Servos and swashplate under a drone's lower rotor need a cover that can be taken off without dismantling the rotor. It comes in two halves, one part number, 600 a year. Datum: body axis, z = 0 at the seam with the lower body, which is 104 mm across there.

- A fixed deck, 100 mm across and 2.5 mm thick, has its underside at z = 11.5. Below it stands a neck 98 mm across.
- Inside, servos and their frame reach radius 45 up to z = 45, but within 25° of the split only radius 41 below z = 38; the swashplate needs radius 35 to the top.
- Above, hub horns dip to z = 65 within radius 34.5, and hub arms to z = 68.
- Outside, turning blade rests pass along a cone from radius 48 at z = 63 to radius 62 at z = 48.
- Two panels, 21 wide and 12 high, straddle the seam to z = 5, opposite each other and 59° from the split.

It sees rain, sun, downwash and hands, but no flight load.

Splitting the cover along the axis lets it come on from both sides with the rotor in place. The halves are identical, so one mould makes all 600. I use polycarbonate, 2 mm thick, for knocks.

The outside follows the body at 105 mm and is 65.8 mm high with its lip. A 24 mm radius at the shoulder keeps it inside the cone of the blade rests; a square corner would be struck. The opening is 72 mm across, which clears the dipping horns, and a lip stiffens its edge.

A rib inside hooks under the deck, so no screw has to hold the cover down. Four M2.5 screws join the halves, two from each side. Each half has wells for two heads and two nuts, 5.2 mm wide, so the nuts cannot turn.

The mould opens square to the split. The wells are drafted that way, and the panel's notch is open that way, so the half also slides on past the panel.

Rain falls in through the opening, and the unbroken rib leaves it only 0.1 to 0.2 mm beside deck and neck, so without drains water would stand on the deck under the servos. Each half therefore has three slots through its wall, 10 mm wide and from z = 13 to z = 17, one in the middle and one 25 mm to each side. Their sills lie 1 mm below the deck's top, and they are cut square to the split, the way the mould opens.

The model, in build123d:

```python
"""Dome half. It lies on the +y side of the split. Screws go in at +x and meet the nuts of the other half."""

import math
from build123d import *

Z_SEAM = 331
Z_DECK = 345
WALL = 2
DRAFT = 1
DECK_T = 2.5
LOWER_R = 52.5
LOWER_NECK_R = 49
DOME_H = 65
DOME_EDGE_R = 24
DOME_HOLE_R = 36
DOME_SPLIT = 222
DOME_SCREWS = ((46.5, 18.5, 0), (40.5, 57.5, 45))  # off the axis, above the seam, and the slope of its notch
PANEL_AZIMUTH = 281
PANEL_H = 12
PANEL_R = 53.3
Z_BUTTON = 330
DRAINS_X, DRAIN_W, DRAIN_H, DRAIN_SILL = (-25, 0, 25), 10, 4, 1  # the sill lies this far below the deck's top


def polar(r, angle):
    return r * math.cos(math.radians(angle)), r * math.sin(math.radians(angle))


def corners(points):
    """A closed outline of (r, z) or (r, z, chamfer), with its chamfers drawn."""
    out = []
    for before, p, after in zip(points[-1:] + points, points, points[1:] + points):
        for q in (before, after) if len(p) > 2 else ():
            share = p[2] / math.dist(p[:2], q[:2])
            out.append((p[0] + (q[0] - p[0]) * share, p[1] + (q[1] - p[1]) * share))
        out += [p] * (len(p) == 2)
    return out


def section(points):
    """The half section of a round piece."""
    with BuildSketch(Plane.XZ) as half:
        with BuildLine():
            Polyline(*corners(points), close=True)
        make_face()
    return half.sketch


UP = (Align.CENTER, Align.CENTER, Align.MIN)
CUT = Mode.SUBTRACT
FLIP = Rot(0, 180, 0)
TAN_DRAFT = math.tan(math.radians(DRAFT))


def post(d, z0, z1, places, mode=Mode.ADD, draft=False):
    """Round bosses or holes from z0 to z1 at the given places; drafted ones narrow toward z1."""
    h = abs(z1 - z0)
    with Locations(*[Pos(x, y, z0) * (FLIP if z1 < z0 else Rot()) for x, y in places]):
        if draft:
            Cone(d / 2, d / 2 - h * TAN_DRAFT, h, align=UP, mode=mode)
        else:
            Cylinder(d / 2, h, align=UP, mode=mode)


AXIS = [(0, 0)]


def dome_section(inset):
    with BuildSketch(Plane.XZ) as half:
        Polygon((0, 0), (LOWER_R - inset, 0), (LOWER_R - 0.6 - inset, DOME_H - inset), (0, DOME_H - inset), align=None)
        fillet([v for v in half.vertices() if v.X > 1 and v.Y > 1], DOME_EDGE_R - inset)
    return half.sketch


DOME_CLAMP, DOME_LIP = 4, DOME_H + 0.8  # from the split to a screw's head or its nut; the height of the opening's lip
DOME_BOSSES = [Location(Plane((s * x, 0, z), (s * polar(1, slope)[0], 0, polar(1, slope)[1]), (0, 1, 0))) for x, z, slope in DOME_SCREWS for s in (1, -1)]
NOTCH_W = 5.2  # it holds a nut by its flats


def dome_notches(start, width):
    with BuildPart() as notches:
        for boss in DOME_BOSSES:
            with BuildSketch(Plane(boss).offset(start)):
                SlotCenterPoint((5, 0), (-1, 0), width)
            extrude(amount=34, taper=-0.6)
    return notches.part


hook = Z_DECK - DECK_T - Z_SEAM - 0.1
with BuildPart() as outside:
    revolve(dome_section(0), Axis.Z, 180)
with BuildPart() as half:
    add(outside.part)
    revolve(dome_section(WALL), Axis.Z, mode=CUT)
    revolve(section([(LOWER_R - WALL, 0), (LOWER_R + 1, 0), (LOWER_R + 1, 0.45)]), Axis.Z, mode=CUT)
    # a rib that hooks under the deck
    revolve(section([(LOWER_NECK_R + 0.1, hook - 1.7), (LOWER_R - 1, hook - 2.5), (LOWER_R - 1, hook + 0.2), (LOWER_NECK_R + 0.1, hook - 0.1)]), Axis.Z, 180)
    add(dome_notches(0, NOTCH_W + 3))
    add(outside.part, mode=Mode.INTERSECT)
    revolve(section([(DOME_HOLE_R, DOME_H - 3.5), (DOME_HOLE_R + 2, DOME_H - 3.5), (DOME_HOLE_R + 2, DOME_LIP - 0.5), (DOME_HOLE_R, DOME_LIP)]), Axis.Z, 180)
    post(2 * DOME_HOLE_R, DOME_H / 2, DOME_H + 2, AXIS, CUT)
    with Locations(*DOME_BOSSES):
        Cylinder(1.45, DOME_CLAMP, align=UP, mode=CUT)
    add(dome_notches(DOME_CLAMP, NOTCH_W), mode=CUT)
    with Locations((polar(PANEL_R, PANEL_AZIMUTH - DOME_SPLIT)[0] - 1, 0, Z_BUTTON - Z_SEAM)):  # the panel's notch is open the way the half comes on
        Box(19.6, 3 * PANEL_R, PANEL_H + 0.4, mode=CUT)
    with Locations(*[(x, 0, Z_DECK - Z_SEAM - DRAIN_SILL + DRAIN_H / 2) for x in DRAINS_X]):  # rain runs off the deck through these
        Box(DRAIN_W, 3 * PANEL_R, DRAIN_H, mode=CUT)

result = half.part
```
